Design the link that carries a small biped's hip pitch torque from the servo's horn to the cross web above the knee. The same piece must fit the left and the right leg, so two are made a year.

Datum: the hip axis; y to the rear, z up, in the plane of the link.
- Horn, on the outside: hub 7.8 mm, four M2 screws on a 10 mm square.
- Web: a flat flange from y -59.7 to -52.1 lies against the inside. It has M2 threads at y -55.6, z -1, 4.5 and 10, and two fixed 2 mm pins at the same y, z -6 and 15. The pins' spacing may stray by 0.1 mm.
- Torque up to 2.0 N m either way, reversing at every step, with no play that grows.
- Three flat servo leads run fore and aft along the outside and are tied near y -41, z 11.

All interfaces lie in one plane, so this is a flat plate: 1.21 mm 5052, laser-cut, with no bends. Being flat, it turns over to fit the other leg.

At the web, three M2 screws in a short row of clearance holes would slip under reversing torque, so the pins carry it: 2.0 / 0.021 = 95 N each, or 95 / (2 x 1.21) = 39 MPa on the edge of the hole. Two round holes would need an exact spacing. I ream the lower one to 2.02 mm and mill the upper as a slot, 2.4 mm long toward the other pin and 2.04 mm across. The spacing may then stray by 0.2 mm, while the slot still stops the plate from turning.

The horn has no pins: its four screws, 7.07 mm from the axis, must hold by friction. Drawn up to 0.3 N m, each clamps with about 0.3 / (0.2 x 0.002) = 750 N, and at a friction of 0.15 the four hold 4 x 750 x 0.15 x 0.00707 = 3.2 N m. That is 750 / 2.07 = 362 MPa in the thread, beyond the 340 MPa yield of class 4.8, so these screws must be class 8.8.

The outline grows from 22 mm at the rounded hip end to 31 mm at the web, where it has to cover both pins. Three 8 mm holes along the middle save weight where bending stress is low; at the first, 2.0 N m gives about 16 MPa. Two slots with a 4 mm bar between them take the leads' tie.

CAD program (CadQuery, mm):

```python
"""Outer thigh plate."""

import math
import cadquery as cq

T = 1.21  # the stock nearest to 1.2
M2_CLEAR = 2.4
DOWEL_FREE = 2.02
DOWEL_SLOT = (2.4, 2.04)  # for the second dowel of a pair: free along their line, and close across it
CASE_W = 20
HUB_HOLE = 8
HORN_SQUARE = 10
HORN_HOLES = [(x * HORN_SQUARE / 2, y * HORN_SQUARE / 2) for x in (-1, 1) for y in (-1, 1)]
END_R = 11  # round end of a link
THIGH = 78
THIGH_SET = 15
KNEE_Y = -THIGH * math.cos(math.radians(THIGH_SET))
MOUNT_Y = KNEE_Y + CASE_W / 2 + 2 + T  # back of the knee mount, front of the web
THIGH_TOP = 20
THIGH_HOLES = [((-25, 1.5), 8), ((-36, 2.5), 8), ((-47, 3.5), 8)]
THIGH_SCREWS = [(MOUNT_Y + 6.5, z) for z in (-1, 4.5, 10)]
THIGH_DOWELS = [(MOUNT_Y + 6.5, z) for z in (-6, 15)]
TIE_HOLES = [(-14.5, z) for z in (-3.5, 0.5, 4.5)]  # spare: nothing goes through them, and the leads' tie has its own slots
THIGH_TIE = (-41.5, 11.5)
TIE_BAR = 4
TIE_SLOT = (3.2, 1.6)


def wall_x(x):
    """Workplane (y, z) of a wall that fills x to x + T."""
    return cq.Workplane("YZ").workplane(offset=x)


def pierce(wall, holes):
    """Cutters for holes, each (centre, diameter), through one wall."""
    for centre, d in holes:
        wall = wall.moveTo(*centre).circle(d / 2)
    return wall.extrude(T)


def tie_slots(wall, centre, bar=TIE_BAR):
    """Cutters for two slots through one wall, for a tie round leads that run along the workplane's first axis."""
    slots = (
        cq.Sketch()
        .rarray(1, bar + TIE_SLOT[1], 1, 2)
        .rect(*TIE_SLOT)
        .reset()
        .vertices()
        .fillet(0.3)
    )
    return wall.center(*centre).placeSketch(slots).extrude(T)


def sized(d, centres):
    return [(centre, d) for centre in centres]


def horn_seat(at=(0, 0)):
    """The hub's hole and the four screw holes of a horn."""
    return [(at, HUB_HOLE), *sized(M2_CLEAR, [(at[0] + u, at[1] + v) for u, v in HORN_HOLES])]


def on_end(angle):
    """Point on the round end at this angle."""
    a = math.radians(angle)
    return (END_R * math.cos(a), END_R * math.sin(a))


def thigh_plate(seat):
    """The lower dowel locates it on the web; the upper one, in a slot, keeps it from turning."""
    front, (lower, upper) = MOUNT_Y, THIGH_DOWELS
    plate = (
        wall_x(-T / 2)
        .moveTo(0, -END_R)
        .threePointArc(on_end(-4), on_end(82))
        .lineTo(front, THIGH_TOP)
        .lineTo(front, -END_R)
        .close()
        .extrude(T)
        .edges("|X and <Y")
        .fillet(2)
    )
    holes = seat + THIGH_HOLES + sized(M2_CLEAR, THIGH_SCREWS + TIE_HOLES) + [(lower, DOWEL_FREE)]
    slot = wall_x(-T / 2).moveTo(*upper).slot2D(*DOWEL_SLOT, angle=90).extrude(T)
    return plate.cut(pierce(wall_x(-T / 2), holes)).cut(slot)


result = thigh_plate(horn_seat()).cut(tie_slots(wall_x(-T / 2), THIGH_TIE))
```
